The control panel of a drum-shaped test set looks out through a notch in the drum's shell. We need the frame that closes the joint between them. Datum: the panel's centre line and the base.

The panel is a flat upright sheet, 120 mm wide and 165 high, 281 mm in front of the drum's axis. It has four 3.4 mm holes, 55.5 mm either side of centre, at heights of 23 and 147 mm. Its switch, lamps and sockets lie within 40 mm of centre, from 9 to 120 mm up, and must stay in reach.

The shell is 600 mm outside with a 5 mm wall. Its notch, 96.6 mm wide and 163.3 high with 6.3 mm corner radii, slides down over the frame. Its mouth flares by 1.5 mm a side over the lowest 8 mm, to ride over the foam. A foam strip, 8 wide and 2 thick, goes between them against dust.

A knee or crate may push the frame inward with 200 N. Mains wiring is behind it. 100 a year.

A frame with a groove round it does both jobs: the shell's edge slides down into the groove, and the foam seals against its floor. I mill it from flame-retardant ABS V0, as a mould doesn't pay for 100 a year.

The neck is 94 by 162 mm, which leaves 1.3 mm to the notch, so the 2 mm foam is squeezed by 35%. At the notch's flared mouth, straight sides would leave 2.8 mm, so the foam would miss the shell by up to 0.8 mm over the lowest 4 mm and let dust in. The neck's sides therefore flare by the same 1.5 mm over their lowest 8 mm, which keeps the gap at 1.3 mm. In front of the flange the frame's bottom corners are square, as a 5 mm radius like the top's would cut the neck back and open the gap to 4.8 mm at the base. Behind the groove, a flange 120 mm wide and 6 mm thick takes four M3 threads for screws from behind the panel.

In front, the frame is 100 by 165 mm, so its lips cover the notch's edge by 1.7 mm, except at the flared mouth. The lips stand less than 2 mm before the shell, so a push closes that gap and then passes into the shell instead of bending the panel further. The top lip is only 2.5 mm thick, because the curved shell stands further forward at the centre.

The 89 by 151 mm window leaves 2.5 mm of neck wall. Its front edges are rounded by 1.5 mm.

The model, in CadQuery:

```python
"""Bezel, lying on its back: x from the panel's centre line, y up from the base, z forward from the panel's face."""

import cadquery as cq


def corners(x, y, at=(0, 0)):
    return [(at[0] + i * x, at[1] + j * y) for j in (-1, 1) for i in (-1, 1)]


BEZEL_W, BEZEL_H, BEZEL_DEPTH = 100, 165, 23
BEZEL_R, BEZEL_EDGE = 5, 1.5
NECK_W = 94
NECK_H = 162
NECK_FLARE = (1.5, 8)  # a side, and its height: the neck follows the notch's mouth
SIDE_LIP, TOP_LIP = 6, 2.5  # they stand before the shell and take a push on the panel
WINDOW_W, WINDOW_H, WINDOW_Z = 89, 151, 84
WINDOW_R = 3.5
PANEL_W = 120
FLANGE_T = 6
PANEL_SCREWS = corners(55.5, 62, (0, 85))

UPRIGHT = (True, False, False)  # centred in x, from 0 up in y and z


def arch(depth, grow=0):
    """The bezel's neck, over which the shell's notch slides down."""
    flare, length = NECK_FLARE
    half = NECK_W / 2 + grow
    right = [(half + flare, 0), (half, length), (half, NECK_H + grow)]
    return (
        cq.Workplane("XY", origin=(0, 0, FLANGE_T))
        .polyline(right + [(-x, y) for x, y in reversed(right)])
        .close()
        .extrude(depth)
        .edges("|Z and >Y")
        .fillet(BEZEL_R + grow)
    )


bezel = (
    cq.Workplane("XY")
    .box(BEZEL_W, BEZEL_H, BEZEL_DEPTH, centered=UPRIGHT)
    .edges("|Z and >Y")  # square at the base, where the neck needs its full width
    .fillet(BEZEL_R)
    .faces(">Z")
    .edges()
    .fillet(BEZEL_EDGE)
)

flange = (
    cq.Workplane("XY")
    .box(PANEL_W, BEZEL_H, FLANGE_T, centered=UPRIGHT)
    .edges("|Z")
    .fillet(BEZEL_R)
    .faces(">Z")
    .workplane(origin=(0, 0, 0))
    .pushPoints(PANEL_SCREWS)
    .hole(3)
)

side_depth = BEZEL_DEPTH - FLANGE_T - SIDE_LIP
side_notch = (
    cq.Workplane("XY", origin=(0, 0, FLANGE_T))
    .box(PANEL_W, BEZEL_H, side_depth, centered=UPRIGHT)
    .cut(arch(side_depth))
)

top_notch = cq.Workplane("XY", origin=(0, NECK_H, FLANGE_T)).box(
    PANEL_W, BEZEL_H - NECK_H, BEZEL_DEPTH - FLANGE_T - TOP_LIP, centered=UPRIGHT
)

window = (
    cq.Workplane("XY", origin=(0, WINDOW_Z, 0))
    .box(WINDOW_W, WINDOW_H, BEZEL_DEPTH, centered=(True, True, False))
    .edges("|Z")
    .fillet(WINDOW_R)
)

bezel = bezel.union(flange).cut(side_notch).cut(top_notch).cut(window)

# the window's front rim
result = (
    bezel.faces(">Z")
    .edges(
        cq.selectors.BoxSelector(
            (-WINDOW_W / 2 - 1, WINDOW_Z - WINDOW_H / 2 - 1, BEZEL_DEPTH - 0.1),
            (WINDOW_W / 2 + 1, WINDOW_Z + WINDOW_H / 2 + 1, BEZEL_DEPTH + 0.1),
        )
    )
    .fillet(BEZEL_EDGE)
)
```
